Design a landing leg for a toy quadcopter. It stands under one arm, and the owner must be able to pull a broken one off and push in a new one without tools.

Measure outward from the toy's upright centre axis, and up from the floor. The body has a socket 58.5 mm up, open at its upper end, 67.45 mm up. In plan it is D-shaped with the flat side inward: from 39.45 to 51.0 mm out and 7.2 mm wide, narrowing upward by 0.6° a side. Above it there is 3 mm of free height. Round its mouth the body's underside has a recess for the top of the leg: from 39.2 to 52.0 mm out and 8.6 mm wide, 3.7 mm deep at its inner end and running out to nothing at its outer end, where the leg is free to stand further out. The body is of polypropylene. The foot should stand 75 to 90 mm out, so that the toy does not tip.

A landing pushes the foot up with 20 N. In flight the leg must not drop off, and it should weigh as little as possible. It is used indoors and on grass. We need 200,000 a year.

The foot is some 38 mm further out than the socket, so 20 N puts 760 N mm into the root. A clip alone would not bear that. I fill the socket with a closed tenon 9 deep, 0.6 to 1 in the wall with a web across it, and let that take the moment.

A separate prong in the tenon's flat side only keeps the leg in. Its 0.7 barb catches on the socket's upper edge and bends with about 2% strain, which polypropylene takes again and again. The barb's underside slopes by 45°. Polypropylene on polypropylene has a friction of about 0.4, which holds on slopes up to some 22°, so a barb with a slope of only 10° would jam, and the owner could not pull the leg off by hand. Bending the prong aside takes about 4 N, so a straight pull of at most 4 × (1 + 0.4) / (1 - 0.4), or about 9 N, frees the leg. That is still far more than its own weight.

The leg itself is a curved channel with walls of 1 to 1.4, open inward and down. It is deepest near the root, where the moment is greatest, and slims to about 5.4 deep above the foot. The foot spreads to 11 wide for soft ground. The open channel lets the mould draw along the leg's height.

CAD program (CadQuery, mm):

```python
"""Leg. Heights (z) count from the seam of the body, 70.5 over the floor; a station (x) is the distance out from the toy's centre axis."""

import math
import cadquery as cq

seam_z = 70.5  # the seam over the floor
draft = 0.6
play = 0.1  # on each side of a loose seat
leg_rows = [(-seam_z, 78, 88.6, 5.6), (-69.3, 77.9, 88.3, 5.4), (-66.5, 77.6, 84.6, 3.5), (-64, 77, 82.8, 3), (-53, 72.8, 78.2, 3), (-41, 65.2, 71.8, 3.1), (-34, 58.6, 67.2, 3.3), (-29, 51.6, 63.4, 3.6), (-25.5, 44.8, 60.6, 3.9), (-22, 41.2, 57.8, 4.1), (-16, 39.8, 53.8, 4.1), (-12, 39.4, 51.4, 4)]  # height, inner and outer station, half width
leg_top_z = leg_rows[-1][0]
leg_wall, leg_roof = 1.1, 1.4
tenon_l, tenon_inset, tenon_wall, tenon_web_x = 9, 0.45, 0.85, 43  # the tenon takes the moment of a landing
prong_x, prong_t, prong_w, barb = 39.5, 1.6, 3.2, 0.7
catch_z, catch_angle = leg_top_z + tenon_l, 45  # the barb's underside slopes, so that a straight pull of about 9 N frees the leg; under some 22 degrees it would jam


def blend(rows, x):
    """The values at x on a smooth curve through the rows, level at both ends."""
    x = min(max(x, rows[0][0]), rows[-1][0])
    k = max(i for i in range(len(rows) - 1) if rows[i][0] <= x)
    h = rows[k + 1][0] - rows[k][0]
    t = (x - rows[k][0]) / h

    def slope(i, c):
        if i in (0, len(rows) - 1):
            return 0
        p, q = ((rows[j + 1][c] - rows[j][c]) / (rows[j + 1][0] - rows[j][0]) for j in (i - 1, i))
        return math.copysign(min(math.sqrt(p * q), 3 * abs(p), 3 * abs(q)), p) if p * q > 0 else 0

    return [(1 + 2 * t) * (1 - t) ** 2 * rows[k][c] + t * t * (3 - 2 * t) * rows[k + 1][c] + h * t * (1 - t) * ((1 - t) * slope(k, c) - t * slope(k + 1, c)) for c in range(1, len(rows[0]))]


def lean(height, angle=draft):
    return abs(height) * math.tan(math.radians(angle))


def slab(x0, x1, y0, y1, z0, z1):
    """A rib or pocket that has these sides at z1 and grows toward its root at z0."""
    e = lean(z1 - z0)
    return (
        cq.Workplane("XY", origin=((x0 + x1) / 2, (y0 + y1) / 2, z0))
        .rect(x1 - x0 + 2 * e, y1 - y0 + 2 * e)
        .workplane(offset=z1 - z0)
        .rect(x1 - x0, y1 - y0)
        .loft(ruled=True)
    )


def horseshoe(x0, x1, half, z):
    """A level section of the leg, flat on its inner side."""
    nose = x0 + (x1 - x0) * 4 / 3
    points = [cq.Vector(x0, -half, z), cq.Vector(nose, -0.66 * half, z), cq.Vector(nose, 0.66 * half, z), cq.Vector(x0, half, z)]
    return cq.Wire.assembleEdges([cq.Edge.makeBezier(points), cq.Edge.makeLine(points[-1], points[0])])


def tenon(grow, z0, z1):
    """The leg's tenon from z0 to z1, larger by grow on every side; a negative grow gives its hollow."""
    _, x0, x1, half = leg_rows[-1]
    rings = []
    for z in (z0, z1):
        e = grow - math.tan(math.radians(draft)) * (z - leg_top_z)
        rings.append(horseshoe(x0 + play - e, x1 - tenon_inset + e, half - tenon_inset + e, z))
    return cq.Workplane(obj=cq.Solid.makeLoft(rings, True))


def leg_sections(z0, z1):
    (_, *foot), (_, *top) = leg_rows[0], leg_rows[-1]
    rows = [(-seam_z - 3, foot[0] + 0.3, foot[1] + 1, foot[2] + 0.5), *leg_rows, (leg_top_z + 4, top[0] - 0.4, top[1] - 1.8, top[2] - 0.1)]
    return [(z, *blend(rows, z)) for z in (z0 + (z1 - z0) * k / 39 for k in range(40))]


def leg_channel():
    """The hollow of the leg, open downward and toward the centre; its foot is open too."""
    rings = [horseshoe(x0 - 1, x1 - 1.3 * leg_wall, half - leg_wall + 0.12, z) for z, x0, x1, half in leg_sections(-seam_z - 1, leg_top_z - leg_roof)]
    return cq.Workplane(obj=cq.Solid.makeLoft(rings))


def prong_window():
    """The room under the barb, which the core forms."""
    x, z = prong_x - barb - 0.3, leg_top_z - leg_roof - 0.5
    return (
        cq.Workplane("XZ")
        .polyline([(x, z), (prong_x + lean(catch_z - z), z), (prong_x, catch_z), (x, catch_z + lean(prong_x - x, catch_angle))])
        .close()
        .extrude(prong_w / 2 + 0.3, both=True)
    )


top_z = catch_z + 2.4

# a closed tenon, with a cheek on each side of the prong
hollow = tenon(-tenon_wall - lean(tenon_l), leg_top_z - 1, catch_z).mirror("XY", (0, 0, (leg_top_z + catch_z) / 2))
web = slab(tenon_web_x, tenon_web_x + tenon_wall - 0.1, -5, 5, leg_top_z, catch_z).intersect(tenon(-tenon_wall / 2, leg_top_z, catch_z))
plug = (
    tenon(0, leg_top_z, catch_z)
    .cut(hollow)
    .cut(slab(prong_x - 1.5, prong_x + 1.5, -prong_w / 2 - 1, prong_w / 2 + 1, catch_z + 1, leg_top_z))
    .union(web)
)

# snaps over the socket's inner wall
x0, x1 = prong_x - barb, prong_x + prong_t
prong = (
    cq.Workplane("XZ")
    .polyline([(x0, leg_top_z), (x1 + 0.2, leg_top_z), (x1 - 0.3, top_z), (prong_x + 0.2, top_z), (x0, catch_z + 0.9)])
    .close()
    .extrude(prong_w, both=True)
    .intersect(slab(prong_x - 5, prong_x + 5, -prong_w / 2 + 0.1, prong_w / 2 - 0.1, leg_top_z, top_z))
)

leg = cq.Workplane(obj=cq.Solid.makeLoft([horseshoe(x0, x1, half, z) for z, x0, x1, half in leg_sections(-seam_z, leg_top_z)]))

result = leg.cut(leg_channel()).union(plug).union(prong).cut(prong_window())
```
